Hydraulic valves are stored and shipped with open ports in their base. A throwaway cover must keep dirt out and the loose port seals in until the fitter pulls it off. Coordinates are in mm from the middle of the base.

- The base is flat, about 61 by 46, on a body 65 long, and coils overhang its ends 1.7 higher.
- Four through holes, 5.5 in diameter, at (21.5, ±15.5) and (-19, ±16.25), are free during shipping.
- Four ports with 12.7 seats lie at (0, ±10.4), (8.8, 0) and (-8.7, 0). Their O-rings stand 0.4 out of the base and must not be pressed flat in storage.
- A 3 mm locating pin at (-11.5, 16.25) stands 2 out of the base.
- The valve, about 2 kg, stands on the cover on a shelf.
- It comes off by hand, without tools, and must cost very little.
- One per valve, 20,000 a year.

Soft polyethylene can be squeezed into the bolt holes and pulled out again without marking them, and one moulding does the whole job.

The cap is a tray, 58 by 46 mm and 2 mm high, with a 1 mm floor. The rim carries the valve. Inside it there is 1 mm of room, so the O-rings, 0.4 mm proud, stay in their seats without being squeezed.

Four pegs go 5 mm into the bolt holes. They are about 0.4 mm oversize, but hollow with walls of roughly 1 mm, so they give. Their chamfered tips are smaller than the holes and find their own way in.

A 4 mm hole in the floor clears the locating pin, which ends level with the cap's underside. Dust could enter there, so this is a cover and not a seal.

A pull tab, 16 mm wide and 1 mm thick, stands 10.5 mm beyond the end of the body, thin enough to pass under the coil. Only about 2.7 mm is left between them, so whether fingers get a good hold is to be tested.

CAD program (OpenSCAD, mm):

```openscad
// Shipping cap. x and y are from the middle of the valve's base;
// z = 0 is the cap's underside, and the base rests on the rim at z = CAP_T.

$fn = 96;

BOLTS = [[21.5, -15.5], [-19, -16.25], [-19, 16.25], [21.5, 15.5]];
DOWEL_AT = [-11.5, 16.25];
DOWEL_D = 3;
BOLT_HOLE = 5.5;
BODY_L = 65;
BODY_W = 46;
END = BODY_L / 2;
CAP_L = 58;
CAP_T = 2;
CAP_WALL = 1;
PEG_H = 7;
DRAFT = 2;
PEG_CHAMFER = 0.6;
eps = 0.01;

// Rounded block on z = 0, with walls that lean inward.
module drafted(length, width, radius, height) {
    hull()
        for (x = [-1, 1], y = [-1, 1])
            translate([x * (length / 2 - radius), y * (width / 2 - radius), 0])
                cylinder(r1 = radius, r2 = radius - height * tan(DRAFT), h = height);
}

module peg() {
    r_bottom = BOLT_HOLE / 2 + 0.28;
    r_top = BOLT_HOLE / 2 + 0.18;
    r_chamfer = r_top + (r_bottom - r_top) * PEG_CHAMFER / PEG_H;
    rotate_extrude()
        polygon([
            [0, 0],
            [r_bottom, 0],
            [r_chamfer, PEG_H - PEG_CHAMFER],
            [r_top - PEG_CHAMFER, PEG_H],
            [0, PEG_H]
        ]);
}

difference() {
    union() {
        difference() {
            drafted(CAP_L, BODY_W, 1.5, CAP_T);
            // a tray, with room for the port seals
            translate([0, 0, CAP_T + eps])
                mirror([0, 0, 1])
                    drafted(CAP_L - 2 * CAP_WALL, BODY_W - 2 * CAP_WALL, 0.6,
                            CAP_T - CAP_WALL + eps);
        }
        // pull tab
        translate([END, 0, 0])
            drafted(21, 16, 2, CAP_WALL);
        // thin hollow pegs are squeezed into the bolt holes
        for (p = BOLTS)
            translate(p)
                peg();
    }

    // sunk field for the moulder's mark
    translate([-13, -10, -eps])
        cube([26, 20, 0.15 + eps]);

    // hollows of the pegs
    for (p = BOLTS)
        translate([p[0], p[1], -eps])
            cylinder(r1 = 2.15, r2 = 1.95, h = PEG_H - CAP_WALL + eps);

    translate([DOWEL_AT[0], DOWEL_AT[1], -eps])
        cylinder(r1 = DOWEL_D / 2 + 0.5, r2 = DOWEL_D / 2 + 0.6, h = CAP_WALL + 2 * eps);
}
```
